This is the upper half of a ratchet tube cutter's handle. It carries a turning head and forms half the grip. Datum: head axis, z 0 at the joint with the lower half, grip along +Y, 22 mm tube entering from −Y.

- Head: radius 32.5, top face z 12.5, with a C-shaped rib of radius 22.1 to 23.8, up to z 15.8.
- Pawls in the head: two, 105 degrees apart, 4.5 mm square, radius 27.75, sprung up to z 16.1. They must catch at 8 degrees from +X and every 15 degrees on, when the handle turns anticlockwise from above; 108 N each.
- Feed parts sweep past at radius 44 (z 0) and 39 (z 10).
- Lower half: M4x20 screws at (0, 57) and (0, 135), heads seated at z −7.5, plain nuts on our side; 7 mm spigots, 2 high, round the screws.

Hand load 60 N at y 100. Wet, dusty sites. Height up to 22 mm. 50,000 a year.

The half needs teeth, a bearing groove and a comfortable grip in one light piece, so I mould it in PA6-GF30, with everything drawn along z.

The cheek's inner land lies at z 12.65, 0.15 mm off the head. The groove runs from radius 22 to 23.9, which leaves the rib 0.1 mm a side. The teeth are 2.6 mm deep and take 2.5 mm of pawl: 108 N over about 2.2 × 4.5 mm is 11 MPa. Their driving flanks lean 2 degrees, as a loaded pawl does, so that they bear flat. When one pawl is at its tooth and the other stands in the mouth at −112 degrees, the second one's corner reaches x −13.3, 0.3 mm past the face of the mouth's left tip. It would strike a closed tip first and could take the full 216 N on that corner, so the pawls' open channel runs out through both tips, from −130.75 to −55.75 degrees, at radius 22.5 to 30.4 and up to z 16.2.

A passage of radius 45 through the neck clears the feed parts, and three ribs stiffen the cheek's root above it. The mouth is 25 mm wide.

The head is 19 mm high and the grip 12.5. The grip is hollow, with 2.3 mm walls and 1.5 mm ribs. Hexagon pockets, 7.3 across, hold the nuts, and 7.2 mm sockets take the spigots. With their heads at z −7.5 the screws would end at z 12.5, 0.5 mm proud of the grip's sunk panel, where the palm lies. So I ask the lower half's designer to seat the heads at z −8.4, and to lengthen the screw holes, which stop at z −8, to reach that seat; the ends then lie at z 11.6, 0.4 mm below the panel and still through the nuts.

The part in CadQuery (millimetres):

```python
"""Upper handle."""

from math import cos, radians, tan
import cadquery as cq

PLAY, END_PLAY = 0.2, 0.3
SEAM = 0.3
CAST_DRAFT = 1.5
HANDLE_DRAFT = 2
HEAD_R, HEAD_H, GRIP_H, EDGE_R = 32.5, 19, 12.5, 1.2
BORE_R, MOUTH, TIP_R = 14.2, 25, 2
NECK = [(19.5, 26), (10.2, 41), (8.2, 50)]
GRIP_WIDEST, GRIP_END = (14, 96), (8.5, 139)
CREST_Y, FOOT_Y = 41.5, 50
PANEL_DEPTH, PANEL_BORDER, NECK_PANEL = 0.5, 2.3, [(16.5, 20), (9.5, 34)]
LAND_R, GROOVE_R, PASSAGE_R, PASSAGE_TOP_R = 22, 30.4, 45, 40
PLATE_OUT = 12.5
LAND_Z, RIM_Z, GROOVE_Z = PLATE_OUT + END_PLAY / 2, 13.6, 16.2
LEAD_IN_W, LEAD_IN_H = 2, 0.7
BOLTS, NUT_SEAT_Z, NUT_POCKET = [(0, 57), (0, 135)], 8, 7.3
BOSS_FOOT_Z = 5.5
BOLT_HOLE = 4.5
BOSS_D, BOSS_FOOT_D, SPIGOT_D, SPIGOT_H = 10.2, 11.6, 7, 2
WALL, RIB, RIB_YS = 2.3, 1.5, (76, 96, 116)
NECK_RIB, NECK_RIB_PITCH = 2, 4
LAND_CORE_R, LAND_CORE_W, LAND_CORE_SPAN, LAND_CORE_PITCH = 18.5, 3.2, 70, 84
CASSETTE_TURN = -10
RING_WALL = 1.7
TEETH, TOOTH_IN_R, GAP_FLOOR, GAP_L, FLANK_DRAFT = 24, 25.2, 0.9, 5.7, 2
STEP, GAPS = 360 / TEETH, 20  # the mouth takes the other four
PAWL_ANGLES = [-42 - teeth * STEP for teeth in (0, 7)]
PAWL_W = 4.5


def both_sides(points):
    return [*points, *[(-x, y) for x, y in reversed(points)]]


def near(face, *points):
    return [
        min(face.Vertices(), key=lambda v: v.Center().sub(cq.Vector(*point)).Length)
        for point in points
    ]


def pins(places, d, z0, z1, angle=CAST_DRAFT):
    """Drafted round bosses, or the cores of holes."""
    return (
        cq.Workplane(origin=(0, 0, z0))
        .pushPoints(places)
        .circle(d / 2)
        .extrude(z1 - z0, taper=angle)
    )


def around_grip(line):
    """Leads a line on from the neck's right end, around the grip, to its left end."""
    end, widest, neck = both_sides([NECK[-1], GRIP_WIDEST, GRIP_END])[3:]
    return (
        line.threePointArc(GRIP_WIDEST, GRIP_END)
        .tangentArcPoint(end, relative=False)
        .threePointArc(widest, neck)
    )


def handle_plan():
    """The outline of head, neck and grip."""
    left = both_sides(NECK)[3:]
    line = (
        cq.Workplane()
        .moveTo(*left[2])
        .threePointArc((0, -HEAD_R), NECK[0])
        .lineTo(*NECK[1])
        .lineTo(*NECK[2])
    )
    outline = around_grip(line).lineTo(*left[1]).close().val()
    plan = cq.Face.makeFromWires(outline)
    plan = plan.fillet2D(22, near(plan, *both_sides(NECK[:2])))
    plan = plan.fillet2D(4, near(plan, *both_sides(NECK[2:])))
    return plan.outerWire()


def handle_side(drop=0):
    """The side view: the thick head sweeps down to the grip."""
    crest, foot = (CREST_Y, HEAD_H - drop), (FOOT_Y, GRIP_H - drop)
    return (
        cq.Workplane("YZ", origin=(-40, 0, 0))
        .polyline([(-40, -1), (150, -1), (150, foot[1]), foot, crest, (-40, crest[1])])
        .close()
        .extrude(80)
        .edges("|X")
        .edges(cq.selectors.BoxSelector((-1, CREST_Y - 1, 0), (1, FOOT_Y + 1, HEAD_H + 1)))
        .fillet(5)
    )


def cassette_room():
    """The cheek's inner face: thrust land, groove for the turning head's rib, tooth track and the passage for the feed."""
    fence = LAND_R + RING_WALL + PLAY  # the groove runs out through both faces of the mouth
    return (
        cq.Workplane("XZ")
        .polyline([(PASSAGE_R, 0), (0, 0), (0, LAND_Z), (LAND_R - 0.5, LAND_Z), (LAND_R - 0.1, LAND_Z + 0.4),
                   (LAND_R, GROOVE_Z), (fence, GROOVE_Z), (fence + 0.1, RIM_Z), (PASSAGE_TOP_R, RIM_Z)])
        .radiusArc((PASSAGE_R, 0), 22)
        .close()
        .revolve(360, (0, 0), (0, 1))
        .rotate((0, 0, 0), (0, 0, 1), -90)
    )


def track(inner_r, start, end):
    """An arc of the pawls' track, inside the cheek's rim."""
    return (
        cq.Workplane("XZ")
        .polyline([(inner_r - 0.1, RIM_Z - 0.5), (GROOVE_R + 0.1, RIM_Z - 0.5), (GROOVE_R, GROOVE_Z + 1),
                   (inner_r, GROOVE_Z + 1)])
        .close()
        .revolve(end - start, (0, 0), (0, 1))
        .rotate((0, 0, 0), (0, 0, 1), start)
    )


def tooth_gaps():
    """The gaps between the teeth, and the open channel by which the pawls cross the mouth."""
    first, flank, floor = PAWL_ANGLES[0] + CASSETTE_TURN, -PAWL_W / 2 - 0.03, STEP / 4
    last = first + (GAPS - 1) * STEP - 360
    # the flank leans as far as a loaded pawl does, so that they bear flat
    tip = flank - (GROOVE_Z - RIM_Z) * tan(radians(FLANK_DRAFT))
    gap = (
        cq.Workplane("YZ")
        .polyline([(tip, 0), (flank + GAP_L, 0), (flank + GAP_L, RIM_Z), (flank + GAP_FLOOR, GROOVE_Z),
                   (flank, GROOVE_Z), (tip, RIM_Z)])
        .close()
        .extrude(HEAD_R)
        .intersect(track(TOOTH_IN_R, -STEP, STEP))
    )
    gaps = (
        cq.Workplane("XZ")
        .polyline(both_sides([(HEAD_R, 0), (HEAD_R, GROOVE_Z), (MOUTH / 2 + LEAD_IN_W, GROOVE_Z),
                              (MOUTH / 2, GROOVE_Z + LEAD_IN_H)]))
        .close()
        .extrude(HEAD_R)
        .intersect(track(LAND_R + 0.5, last - floor, first - floor))  # open at both tips, clear of a pawl in the mouth
    )
    for i in range(GAPS):
        gaps = gaps.union(gap.rotate((0, 0, 0), (0, 0, 1), first + i * STEP))
    return gaps


def land_core():
    """The core of an arched slot in the thrust land, with drafted walls and round ends."""
    foot = LAND_CORE_W / 2
    top = foot - (GROOVE_Z - LAND_Z) * tan(radians(CAST_DRAFT))
    arch = (
        cq.Workplane("XZ")
        .polyline([(LAND_CORE_R - foot, LAND_Z), (LAND_CORE_R + foot, LAND_Z),
                   (LAND_CORE_R + top, GROOVE_Z), (LAND_CORE_R - top, GROOVE_Z)])
        .close()
        .revolve(LAND_CORE_SPAN, (0, 0), (0, 1))
    )
    end = (
        cq.Workplane("XZ")
        .polyline([(LAND_CORE_R, LAND_Z), (LAND_CORE_R - foot, LAND_Z),
                   (LAND_CORE_R - top, GROOVE_Z), (LAND_CORE_R, GROOVE_Z)])
        .close()
        .revolve(180, (LAND_CORE_R, 0), (LAND_CORE_R, 1))
    )
    return (
        arch
        .union(end)
        .union(end.mirror("XZ").rotate((0, 0, 0), (0, 0, 1), LAND_CORE_SPAN))
        .rotate((0, 0, 0), (0, 0, 1), 90 - LAND_CORE_SPAN / 2)
    )


def handle_hollows():
    # The hollows of cheek, neck and grip, between ribs and bosses
    plan = (
        cq.Sketch()
        .face(handle_plan().offset2D(-WALL)[0])
        .circle(GROOVE_R + 2, mode="s")
        .push([(0, PASSAGE_R + 0.5)])
        .rect(40, WALL, mode="s")
        .reset()
        .push([(0, y) for y in RIB_YS] + BOLTS)
        .rect(40, RIB, mode="s")
        .reset()
    )
    room = (
        cq.Workplane()
        .placeSketch(plan)
        .extrude(HEAD_H, taper=1)
        .intersect(handle_side(HEAD_H - GROOVE_Z + PANEL_DEPTH))
        .edges()
        .filter(lambda edge: edge.Center().z > 1)
        .fillet(WALL / 4)
    )
    ribs = (  # they stiffen the cheek's root
        cq.Workplane(origin=(0, (GROOVE_R + PASSAGE_R) / 2, GROOVE_Z))
        .rarray(NECK_RIB_PITCH, 1, 3, 1)
        .rect(NECK_RIB, PASSAGE_R - GROOVE_R)
        .extrude(-GROOVE_Z, taper=1)
    )
    room = room.cut(ribs)
    for turn in (-LAND_CORE_PITCH, 0, LAND_CORE_PITCH):
        room = room.union(land_core().rotate((0, 0, 0), (0, 0, 1), turn))
    return (
        room
        .cut(pins(BOLTS, BOSS_D, GRIP_H, 0, 1))
        .cut(pins(BOLTS, BOSS_FOOT_D, GRIP_H, BOSS_FOOT_Z, 1))
    )


def handle_blank():
    plan = (
        cq.Sketch()
        .face(handle_plan())
        .circle(BORE_R, mode="s")
        .push([(0, -20)])
        .rect(MOUTH, 40, mode="s")
        .reset()
        .vertices(cq.selectors.BoxSelector((-MOUTH, -8, -1), (MOUTH, -6, 1)))
        .fillet(6)
        .reset()
        .vertices(cq.selectors.BoxSelector((-MOUTH, -HEAD_R, -1), (MOUTH, -HEAD_R + 4, 1)))
        .fillet(TIP_R)
        .reset()
    )
    return (
        cq.Workplane()
        .placeSketch(plan)
        .extrude(HEAD_H + 1, taper=HANDLE_DRAFT)
        .intersect(handle_side())
        .edges()
        .filter(lambda edge: edge.BoundingBox().zmin > 1 and not
                (edge.geomType() == "LINE" and abs(edge.Center().x) < 0.1))
        .fillet(EDGE_R)
        .faces("<Z")
        .edges()
        .chamfer(SEAM)
    )


def grip_panel():
    line = cq.Workplane(origin=(0, 0, GRIP_H - PANEL_DEPTH)).moveTo(*NECK[-1])
    return (
        around_grip(line)
        .close()
        .offset2D(-PANEL_BORDER)
        .extrude(2 * PANEL_DEPTH)
        .edges("|Z")
        .edges("<Y")
        .fillet(6)
    )


def neck_panel():
    # the neck panel runs out toward the bore
    above_floor = (
        cq.Workplane(origin=(0, NECK_PANEL[1][1], HEAD_H - PANEL_DEPTH))
        .transformed(rotate=(-1.5, 0, 0))
        .rect(2 * HEAD_R, 2 * HEAD_R)
        .extrude(4 * PANEL_DEPTH)
    )
    return (
        cq.Workplane(origin=(0, 0, HEAD_H - 2 * PANEL_DEPTH))
        .polyline(both_sides(NECK_PANEL))
        .close()
        .extrude(4 * PANEL_DEPTH)
        .edges("|Z")
        .fillet(0.8)
        .intersect(above_floor)
    )


def spigot_sockets():
    return pins(BOLTS, SPIGOT_D + PLAY, 0, SPIGOT_H + PLAY)


def bolt_cores():
    return pins(BOLTS, BOLT_HOLE, -SPIGOT_H, NUT_SEAT_Z, 0.6)


nut_pockets = (
    cq.Workplane(origin=(0, 0, GRIP_H))
    .pushPoints(BOLTS)
    .polygon(6, NUT_POCKET / cos(radians(30)))  # ISO 4032 M4
    .extrude(NUT_SEAT_Z - GRIP_H, taper=1)
)

handle = (
    handle_blank()
    .cut(cassette_room())
    .cut(handle_hollows())
    .cut(grip_panel())
    .cut(neck_panel())
    .cut(tooth_gaps())
    .cut(nut_pockets)
    .cut(spigot_sockets())
    .cut(bolt_cores())
)

result = handle
```
